The water tank of a washing drone is an HDPE moulding with a 3 mm wall and no threads. Each of its two fillers needs a threaded neck.

- Tank: an 88 mm hole in a raised round seat. The seat is flat to about 96 mm and rounded off to 108 mm.
- Cap: internal thread 94 mm × 3 mm pitch, from 2.5 to 19.7 mm above the seat.
- A flat rubber ring in the cap seals on the neck's top, 24 mm above the seat.
- Clear opening: at least 75 mm, for quick filling.
- The joint to the tank must be permanent and watertight, with detergent in the water.
- Quantity: 200 a year.

A permanent joint to HDPE calls for a weld, and HDPE welds reliably only to itself. The neck is therefore HDPE too, and round, so it can be spun against the tank until the faces melt.

It is turned from thick tube; 200 a year do not call for a mould with an unscrewing core. A spigot of 87.8 mm enters the 88 mm hole by 4 mm and centres the neck while it spins. A 99 mm flange, 2 mm thick, covers the flat of the seat and gives the weld its area.

The 80 mm bore leaves a 7 mm wall, measured to the crests of the 94 mm thread. At the foot of the thread a relief, 89 mm in diameter and 6 mm wide, gives the threading tool room to run out and still leaves 4.5 mm of wall.

The top has a 2 mm chamfer that starts the cap. Inside it a flat land 5 mm wide remains for the seal.

The part in CadQuery (millimetres):

```python
"""Tank neck."""

import cadquery as cq

NECK_D = 108
NECK_HOLE = 88
NECK_THREAD = 94
NECK_L = 24
NECK_BORE = 80

NECK_SPIGOT = [(NECK_HOLE / 2 - 0.6, -4), (NECK_HOLE / 2 - 0.1, -3.5), (NECK_HOLE / 2 - 0.1, 0)]
NECK_OUT = [(NECK_THREAD / 2 - 2, NECK_L), (NECK_THREAD / 2, NECK_L - 2), (NECK_THREAD / 2, 2), (NECK_D / 2 - 4.5, 2), (NECK_D / 2 - 4.5, 0)]
NECK_RELIEF = (NECK_THREAD - 5, 2, 8)  # diameter, from, to

d, z0, z1 = NECK_RELIEF
neck = (
    cq.Workplane("XZ")
    .polyline([(NECK_BORE / 2, NECK_L), *NECK_OUT, *NECK_SPIGOT[::-1], (NECK_BORE / 2, -4)])
    .close()
    .revolve(360, (0, 0, 0), (0, 1, 0))
)
relief = (
    cq.Workplane("XY", origin=(0, 0, z0))
    .circle(NECK_THREAD / 2)
    .circle(d / 2)
    .extrude(z1 - z0)
)

result = neck.cut(relief)
```
